The part surrounds one optical-module port on a server card and lines the module up with its connector. In mm: x from the board's front edge, y from the port's middle, z from the underside of a separate 0.3 floor plate; the board's top is at z -0.3.

- Module 18.35 x 8.5 enters at x -5 with 0.3 play each way. Stop it at x 43; catch its side shoulders 29.9 before that, against a 100 N pull; release when pressed flush.
- The floor's side lips, 2.2 high, lie outside the walls from x 4.5 to 39.7. Openings 2.6 wide at their bends, at x 11, 19.5, 28 and 36.5, leave the way to the board free.
- A cooler's boss, 30.3 x 13.6 from x 8.5, drops through the roof.
- The cooler's clip, with openings 2.6 wide, pulls up at z 6.7 at x 13.4 and 43.2 on both sides, up to 14 N in all.
- Connector, 18.2 wide, ends at x 52.9.
- Plated 1.0 earth holes: x 11, 19.5, 28, 36.5, 45 at y ±9.475; x 54.15 at y ±5.5.
- 100,000 a year.

The port needs a thin, springy box that also earths itself, so it is folded from one piece of 0.3 mm half-hard 304 stainless in a progressive die: roof, two sides and back, 18.65 x 8.8 mm inside.

Two flaps, 10.5 mm long and 2.7 mm wide, lean in by 0.68 mm to catch the module. Pressed flush they strain 0.28%, about 530 MPa, hence half-hard strip. Whether they hold a 100 N pull has to be tested. A 10 mm tab bent down from the roof is the stop.

The roof's window, 31 x 14 mm, leaves the boss 0.2 mm at the sides and rear and 0.5 mm in front. Four lugs lean out with their free ends down, so a clip slides over them and then catches. From x 12.4 to 13.5 the slot round each flap is cut up to the front lug's end, at z 6.7. A straight upper edge would leave a sliver of wall there only 0.25 mm high over a length of 1.1 mm, less than the strip's thickness and too thin to stamp cleanly.

Pins with a slotted eye 1.2 mm wide squeeze into the 1.0 mm holes. Shoulders 2 mm wide, and the rear walls, stand on the board and set the height.

The part in FreeCAD (millimetres):

```python
"""Cage."""

import FreeCAD as App
import Part
from FreeCAD import Vector
from math import cos, radians, sin, tan

PORT_W = 18.65
PORT_H = 8.8
CAGE_T = 0.3
MOUTH_X = -5
CAGE_W, CAGE_H = PORT_W + 2 * CAGE_T, PORT_H + 2 * CAGE_T
STOP_X, STOP_W, STOP_DROP = MOUTH_X + 48, 10, 1.4
STOP_ROOT, STOP_L = STOP_X + CAGE_T / 2, STOP_DROP + CAGE_T / 2
FLAP_TIP, FLAP_L, FLAP_W, FLAP_RISE = STOP_X - 29.9, 10.5, 2.7, 3.7  # pressed flush, a flap bends 0.68, to a strain of 0.28%
FLAP_ROOT, FLAP_GAP = FLAP_TIP - FLAP_L * cos(radians(FLAP_RISE)), 0.4
CARD_SLOT_Z = 3.5
SLOT_OVER_FLOOR = 2.9  # QSFP: the slot's middle meets the card of a module that lies midway between floor and roof
STANDOFF = CARD_SLOT_Z - SLOT_OVER_FLOOR - CAGE_T  # the pins' shoulders and the rear walls hold the floor so far off the board
WALL_END, BACK_X, BACK_W = 53.6, 54, 17.8
SEAM_X, SEAM_Z, BACK_PIN_YS = BACK_X - 0.1, 8.5, (-5.5, 5.5)  # under their bends the side walls and the back close the corners
WINDOW_X, WINDOW, WINDOW_R = 23.5, (31, 14), 0.3
PIN_XS = [11 + 8.5 * k for k in range(5)]
PIN_L = 2.6
PIN_SHOULDER = 2
PIN_W, PIN_NECK, PIN_TIP, PIN_EYE, EYE_Z = 1.2, 0.9, 0.4, (1.6, 0.5), -STANDOFF - 1  # the hole closes the eye by 0.2
LUG_Z, LUG_W, LUG_L, LUG_RISE = 8, 2, 1.3, 18  # the clip bears on a lug's end
FLOOR_LIP = (4.5, 39.7)
FLOOR_RELIEF = 0.6
WALL_Y, ROOF_Z, PIN_END_Z = (CAGE_W - CAGE_T) / 2, CAGE_H - CAGE_T / 2, -STANDOFF - PIN_L
GROOVE_XS = (13.4, 43.2)


def pin_outline(at):
    """A press-fit pin, from shoulder to shoulder."""
    half = [(PIN_SHOULDER / 2, -STANDOFF), (PIN_NECK / 2, -STANDOFF), (PIN_W / 2, EYE_Z + 0.5), (PIN_W / 2, EYE_Z - 0.4), (PIN_TIP / 2, PIN_END_Z)]
    return [(at - u, z) for u, z in half] + [(at + u, z) for u, z in half[::-1]]


def cage_foot():
    """The lower and rear edge of a side wall in x and z: it stands on the floor, clears the floor's bends and ends in press-fit pins."""
    clear, start, end = 2 * CAGE_T + 0.05, FLOOR_LIP[0] - FLOOR_RELIEF, FLOOR_LIP[1] + 0.3
    edge = [(MOUTH_X, CAGE_T), (start, CAGE_T), (start, clear)]
    for x in PIN_XS:
        pin = pin_outline(x)
        edge += [(pin[0][0], clear), *pin, (pin[-1][0], clear)] if x < end else [(end, clear), (end, -STANDOFF), *pin[1:-1]]
    return edge + [(SEAM_X, -STANDOFF), (SEAM_X, SEAM_Z), (WALL_END, SEAM_Z)]


def cage_back():
    """The back wall under its bend, in y and z, with the pins that earth it."""
    pins = [corner for y in BACK_PIN_YS for corner in pin_outline(y)[1:-1]]
    return [(-CAGE_W / 2, SEAM_Z), (-CAGE_W / 2, -STANDOFF), *pins, (CAGE_W / 2, -STANDOFF), (CAGE_W / 2, SEAM_Z)]


def pinned_wall(corners, pins, thickness):
    """A wall drawn in x and z, centred on y = 0, with an eye in each pin."""
    y, depth = -thickness / 2, Vector(0, thickness, 0)
    outline = [Vector(x, y, z) for x, z in corners]
    wall = Part.Face(Part.makePolygon(outline + outline[:1])).extrude(depth)
    r, h = PIN_EYE[1] / 2, (PIN_EYE[0] - PIN_EYE[1]) / 2
    for at in pins:
        a, b = Vector(at - r, y, EYE_Z - h), Vector(at - r, y, EYE_Z + h)
        c, d = Vector(at + r, y, EYE_Z + h), Vector(at + r, y, EYE_Z - h)
        eye = Part.Wire([
            Part.LineSegment(a, b).toShape(),
            Part.Arc(b, Vector(at, y, EYE_Z + h + r), c).toShape(),
            Part.LineSegment(c, d).toShape(),
            Part.Arc(d, Vector(at, y, EYE_Z - h - r), a).toShape(),
        ])
        wall = wall.cut(Part.Face(eye).extrude(depth))
    return wall


def rounded_block(end_x, width, bottom, top, radius, rear):
    """A block from the mouth to end_x, rounded along its rear top edge or along both side ones."""
    block = Part.makeBox(end_x - MOUTH_X, width, top - bottom, Vector(MOUTH_X, -width / 2, bottom))
    edges = [e for e in block.Edges if e.BoundBox.ZMin > top - 0.01]
    if rear:
        edges = [e for e in edges if e.BoundBox.XMin > end_x - 0.01]
    else:
        edges = [e for e in edges if e.BoundBox.XLength > 1]
    return block.makeFillet(radius, edges)


def lance(body, root, along, out, width, length, rise, gap=0):
    """Cuts a tab on three sides from the cage's wall and bends it out about its root, on a radius of one thickness."""
    angle = radians(rise)
    setback = 1.5 * CAGE_T * tan(angle / 2)
    along, out = Vector(*along), Vector(*out)
    placement = App.Placement(Vector(*root), App.Rotation(along, out, along.cross(out), "XYZ"))

    def point(x, y):
        return Vector(x, y, -width / 2)

    def bend(r, a):
        return point(-setback + r * sin(a), 1.5 * CAGE_T - r * cos(a))

    tip_x, tip_y = length * cos(angle), length * sin(angle)
    half_x, half_y = CAGE_T / 2 * sin(angle), CAGE_T / 2 * cos(angle)
    slot = Part.makeBox(
        setback + length + gap, CAGE_T, width + 2 * gap,
        Vector(-setback, -CAGE_T / 2, -width / 2 - gap),
    )
    lower = [point(-1, -CAGE_T / 2), bend(2 * CAGE_T, 0), bend(2 * CAGE_T, angle), point(tip_x + half_x, tip_y - half_y)]
    upper = [point(tip_x - half_x, tip_y + half_y), bend(CAGE_T, angle), bend(CAGE_T, 0), point(-1, CAGE_T / 2)]
    outline = Part.Wire([
        Part.LineSegment(lower[0], lower[1]).toShape(),
        Part.Arc(lower[1], bend(2 * CAGE_T, angle / 2), lower[2]).toShape(),
        Part.LineSegment(lower[2], lower[3]).toShape(),
        Part.LineSegment(lower[3], upper[0]).toShape(),
        Part.LineSegment(upper[0], upper[1]).toShape(),
        Part.Arc(upper[1], bend(CAGE_T, angle / 2), upper[2]).toShape(),
        Part.LineSegment(upper[2], upper[3]).toShape(),
        Part.LineSegment(upper[3], lower[0]).toShape(),
    ])
    tab = Part.Face(outline).extrude(Vector(0, 0, width))
    slot.Placement = placement
    tab.Placement = placement
    return body.cut(slot).fuse(tab).removeSplitter()


# roof and side walls
cage = rounded_block(SEAM_X, CAGE_W, PIN_END_Z, CAGE_H, 2 * CAGE_T, False)
cage = cage.cut(rounded_block(SEAM_X, CAGE_W - 2 * CAGE_T, PIN_END_Z, CAGE_H - CAGE_T, CAGE_T, False))
side = pinned_wall([*cage_foot(), (WALL_END, CAGE_H), (MOUTH_X, CAGE_H)], PIN_XS, 2 * CAGE_W)
cage = cage.common(side)

# the roof's bend into the back wall
roof_and_back = rounded_block(BACK_X + CAGE_T, BACK_W, -STANDOFF, CAGE_H, 2 * CAGE_T, True)
roof_and_back = roof_and_back.cut(rounded_block(BACK_X, BACK_W, -STANDOFF, CAGE_H - CAGE_T, CAGE_T, True))
back = pinned_wall(cage_back(), BACK_PIN_YS, CAGE_T)
back = back.rotated(Vector(0, 0, 0), Vector(0, 0, 1), 90).translated(Vector(BACK_X + CAGE_T / 2, 0, 0))
cage = cage.fuse(roof_and_back).fuse(back).removeSplitter()

window = Part.makeBox(*WINDOW, 2 * CAGE_T, Vector(WINDOW_X - WINDOW[0] / 2, -WINDOW[1] / 2, ROOF_Z - CAGE_T))
window = window.makeFillet(WINDOW_R, [e for e in window.Edges if e.BoundBox.ZLength > CAGE_T])
cage = cage.cut(window)

cage = lance(cage, (STOP_ROOT, 0, ROOF_Z), (-1, 0, 0), (0, 0, -1), STOP_W, STOP_L, 90, FLAP_GAP)
for s in (-1, 1):
    cage = lance(cage, (FLAP_ROOT, s * WALL_Y, CAGE_H / 2), (1, 0, 0), (0, -s, 0), FLAP_W, FLAP_L, FLAP_RISE, FLAP_GAP)
    for x in GROOVE_XS:
        cage = lance(cage, (x, s * WALL_Y, LUG_Z), (0, 0, -1), (0, s, 0), LUG_W, LUG_L, LUG_RISE)

# the flaps' slots reach up to the front lugs' ends: a sliver of wall between them would be too thin to stamp
notch_x = GROOVE_XS[0] - LUG_W / 2
notch = Part.makeBox(
    FLAP_ROOT + FLAP_L + FLAP_GAP - notch_x, 2 * CAGE_W, FLAP_GAP,
    Vector(notch_x, -CAGE_W, LUG_Z - LUG_L - FLAP_GAP),
)
cage = cage.cut(notch).removeSplitter()

result = cage
Part.show(result)
```
